- This is the flexible core of a tiny connecting rod, which turns an actuator's push into the swing of a wing's rocker.
- Datum: the rocker's pivot axis, with the linkage straight. The film lies 0.74 mm to one side of it.
- Rocker end: flat stiff plates, 1.8 mm wide, grip the film from x 0.6 to 1.2.
- Push end: the same plates grip it from x -1.7 to -1.1.
- A stiff coupler, 0.3 mm long, clamps the film somewhere between; its place is open.
- The rocker swings from +18° to -23° about straight, at 330 Hz, and rests at 9°. Plus draws the film toward its push end, to -x.
- The film carries 0.7 N, in push and in pull.
- No play or rubbing is allowed: it must bend, not slide.
- 40 a year.

Two bending zones share the motion, so I put the coupler in the middle of the free 1.7 mm and leave a 0.7 mm gap on each side. The rocker-side gap bends most, about 16°, and the push-side one about 9°.

Push sets the thickness. Taken as a clamped column 1.7 mm long, polyimide of 25 µm buckles at 0.08 N. At 75 µm it holds 27 times more, about 2.2 N, against the 0.7 N needed. Bending then strains it by 0.075 × 0.274 / (2 × 0.7) = 1.5%, and the load adds to that; polyimide yields at about 3%. Fatigue life must be tested.

The strip is 1.8 mm wide, like the plates, and 2.9 mm long when flat. It is laser cut in the sheet and pressed flat between its plates. In place at rest it bends about 2° at the first gap and 7° at the second.

The part in FreeCAD (millimetres):

```python
"""Stroke drive film, bent as at rest.

The push end is drawn where it lies with the linkage straight, so x counts from the pivot axis as in the brief.
y = 0 is the film's middle plane there, 0.74 mm from that axis; z = 0 is the middle of its width.
"""

import math
import FreeCAD as App
import Part
from FreeCAD import Vector

PLY = 0.07  # thin carbon laminate, of which the plates that grip the film are cut
SHEET = 0.16  # cross-plied carbon laminate
FILM = 0.025  # hinge film
BOND = 0.012  # a line of sheet adhesive or glue
LEAN = 9
HINGE_LENGTH = 1.8
HINGE_FILM = {"Stroke": 3 * FILM, "Guide": FILM}
PIVOT_GAP = {"Stroke": 1.2, "Guide": 0.4}
DRIVE_GAP = {"Stroke": 0.7, "Guide": 0.4}  # at each end of the coupler
LINK, COUPLER_LINK, CORE_T = 0.6, 0.3, 3 * SHEET
LEG_T = {kind: film + 2 * (BOND + PLY) for kind, film in HINGE_FILM.items()}
LEVER = {kind: CORE_T + 2 * BOND + leg for kind, leg in LEG_T.items()}  # 78 degrees a millimetre
COUPLER = {kind: COUPLER_LINK + gap for kind, gap in DRIVE_GAP.items()}  # from hinge to hinge
ROCKER_X = {kind: gap / 2 for kind, gap in PIVOT_GAP.items()}  # where the rocker begins, on both legs
DRIVE_X = {kind: ROCKER_X[kind] - gap / 2 for kind, gap in DRIVE_GAP.items()}  # the hinge between coupler and rocker


def drive_hinge(kind, lean):
    """Where the coupler meets the rocker, when that leans so far."""
    return App.Rotation(Vector(0, 0, 1), lean).multVec(Vector(DRIVE_X[kind], LEVER[kind], 0))


def coupler_lean(kind, lean):
    return math.degrees(math.asin((drive_hinge(kind, lean).y - LEVER[kind]) / COUPLER[kind]))


def pull(kind, lean):
    """How far the push link is drawn back from straight, for that lean of the rocker."""
    return DRIVE_X[kind] - drive_hinge(kind, lean).x - COUPLER[kind] * (1 - math.cos(math.radians(coupler_lean(kind, lean))))


def rocker_lean(kind, drawn_back):
    """The rocker's lean, for that pull."""
    arm, link = drive_hinge(kind, 0), Vector(DRIVE_X[kind] - COUPLER[kind] - drawn_back, LEVER[kind], 0)
    spread = math.acos((arm.Length**2 + link.Length**2 - COUPLER[kind] ** 2) / (2 * arm.Length * link.Length))
    return math.degrees(arm.getAngle(link) - spread)


STRAIGHT = pull("Stroke", LEAN)  # how far the push end is drawn back from straight at rest
REST = {kind: rocker_lean(kind, STRAIGHT) for kind in LEVER}


def leg_hinges(kind, leg):
    """The hinges of a straight leg, from its fixed or driven end: the middle of each, its gap, and its bend at rest."""
    if leg == "pivot":
        return [(0, PIVOT_GAP[kind], REST[kind])]
    lean = coupler_lean(kind, REST[kind])
    return [(DRIVE_X[kind] - COUPLER[kind], DRIVE_GAP[kind], lean), (DRIVE_X[kind], DRIVE_GAP[kind], REST[kind] - lean)]


def leg_links(kind, leg):
    """The links on either side of those hinges: the piece, where it starts, and its length."""
    x, gap, _ = leg_hinges(kind, leg)[0]
    coupler = [("Coupler ply", x + gap / 2, COUPLER_LINK)] if leg == "drive" else []
    return [("Link ply", x - gap / 2 - LINK, LINK), *coupler, ("Link ply", ROCKER_X[kind], LINK)]


def link_places(kind, leg):
    """Where each link starts, and how it leans, when the leg is bent as at rest."""
    bent = [App.Placement()]
    for x, _, bend in leg_hinges(kind, leg):
        turn = App.Placement(Vector(0, 0, 0), App.Rotation(Vector(0, 0, 1), bend), Vector(x, 0, 0))
        bent.append(bent[-1] * turn)
    return [place * App.Placement(Vector(x, 0, 0), App.Rotation()) for place, (_, x, _) in zip(bent, leg_links(kind, leg))]


def bent_side(kind, leg, y):
    """The ends of each flat, and the edges from end to end of the bent film, at that distance from its middle plane."""
    z = -HINGE_LENGTH / 2
    flats = [
        (place.multVec(Vector(0, y, z)), place.multVec(Vector(length, y, z)))
        for place, (_, _, length) in zip(link_places(kind, leg), leg_links(kind, leg))
    ]
    edges = [Part.LineSegment(*flats[0]).toShape()]
    for before, after, (_, _, bend) in zip(flats, flats[1:], leg_hinges(kind, leg)):
        start, end = before[1], after[0]
        chord = end - start
        # the arc bulges away from the side it bends to
        bulge = Vector(chord.y, -chord.x, 0) * (math.tan(math.radians(bend) / 4) / 2)
        edges.append(Part.Arc(start, (start + end) * 0.5 + bulge, end).toShape())
        edges.append(Part.LineSegment(*after).toShape())
    return flats, edges


kind = "Stroke"
leg = "drive"

lower, lower_edges = bent_side(kind, leg, -HINGE_FILM[kind] / 2)
upper, upper_edges = bent_side(kind, leg, HINGE_FILM[kind] / 2)
push_end = Part.LineSegment(upper[0][0], lower[0][0]).toShape()
rocker_end = Part.LineSegment(lower[-1][1], upper[-1][1]).toShape()
outline = Part.Wire([*lower_edges, rocker_end, *reversed(upper_edges), push_end])

result = Part.Face(outline).extrude(Vector(0, 0, HINGE_LENGTH))
Part.show(result)
```
